The fork carriage runs in the mast on four rollers, two a side. I need the upright plate that carries one side's pair and joins them to the carriage. 400 a year.

Datum: the lower roller's axis, with the forks down and pointing forward. The upper roller is 335 above it. Each sits on a stub axle with a spigot 24.8 in diameter and 16 long, and a 52 collar that beds on the plate. The roller's middle is 30 out from that face.

Ahead, the heavy cross bar's rear face stands at 64.5, up to a height of 153. Above that a thinner back plate has its rear face at 104.5, up to 418. Behind, keep within 55. Below, the chassis is 42 away. Above, at full lift, a plate comes down to 379.

Each roller takes 16 kN, front to back, one forward and one rearward.

The rollers stand beside the plate, so 16 kN acts about 40 mm from its middle and bends it sideways with 0.64 kN m. That asks for thickness: in 20 mm S355, a strip 140 tall takes about 70 MPa. The rollers' main force lies in the plate's own plane, where it is very stiff.

It is laser-cut, and the two 25 mm holes are then drilled for the spigots. These are 16 long, which leaves a well 4 deep behind each for its weld.

The front edge is stepped. It meets the cross bar up to 153 and reaches 40 further forward above it, to the back plate. So each roller has a long weld close to it, and the step sits on top of the bar and sets the height. The plate runs from 32 below the datum to 371 above, 8 short of the plate it meets at full lift.

CAD program (build123d, mm):

```python
"""Roller plate, drawn flat: x runs forward, y up, z through its thickness. The lower roller's axis, the brief's datum, is at x = 55.5, y = 117."""

import math
from functools import cache
from build123d import *

TRACK = 79
RAIL_T = 16
RAIL_D = TRACK + 2 * RAIL_T
RAIL_Y = RAIL_D / 2
FORK_ROLLERS = (117, 452)
SPIGOT_D = 25
HEEL_Y = 170
HEEL_T = 50
HEEL_TOP = 270
BACK_T = 10
CARRIER_T = 20                                # roller plates
Z = Vector(0, 0, 1)


def corner_edges(points, closed, shift=0):
    """Lines through points (x, y) or (x, y, radius), rounded at those with a radius, and shifted to the left."""
    spots, path = [Vector(p[0], p[1]) for p in points], []
    for k, p in enumerate(spots):
        first, last = k == 0 and not closed, k == len(spots) - 1 and not closed
        a = (spots[k + 1] - p if first else p - spots[k - 1]).normalized()
        b = a if last else (spots[(k + 1) % len(spots)] - p).normalized()
        p = p + (Z.cross(a) + Z.cross(b)) * (shift / (1 + a.dot(b)))
        if len(points[k]) == 2:
            path.append([p])
            continue
        turn = math.atan2(a.cross(b).Z, a.dot(b))
        radius = points[k][2] - math.copysign(1, turn) * shift
        run = radius * math.tan(abs(turn) / 2)
        path.append([p - a * run, p + (b - a).normalized() * (radius / math.cos(turn / 2) - radius), p + b * run])
    edges = []
    for here, there in zip(path, path[1:] + [path[0] if closed else None]):
        if len(here) == 3:
            edges.append(Edge.make_three_point_arc(*here))
        if there and (there[0] - here[-1]).length > 1e-6:
            edges.append(Edge.make_line(here[-1], there[0]))
    return edges


def upward(edges):
    face = Face(Wire(edges))
    return face if face.normal_at().Z > 0 else -face


def outline(points):
    return upward(corner_edges(points, True))


@cache
def make_roller_plate():
    heel, back, foot, top = HEEL_Y - HEEL_T, HEEL_Y - BACK_T, FORK_ROLLERS[0] - 32, FORK_ROLLERS[1] + 36
    with BuildPart() as plate:
        extrude(outline([(15, foot, 20), (heel, foot), (heel, HEEL_TOP), (back, HEEL_TOP), (back, top), (15, top, 20)]), CARRIER_T)
        with Locations(*[(RAIL_Y, z) for z in FORK_ROLLERS]):
            Hole(SPIGOT_D / 2)
    return plate.part


result = make_roller_plate()
```
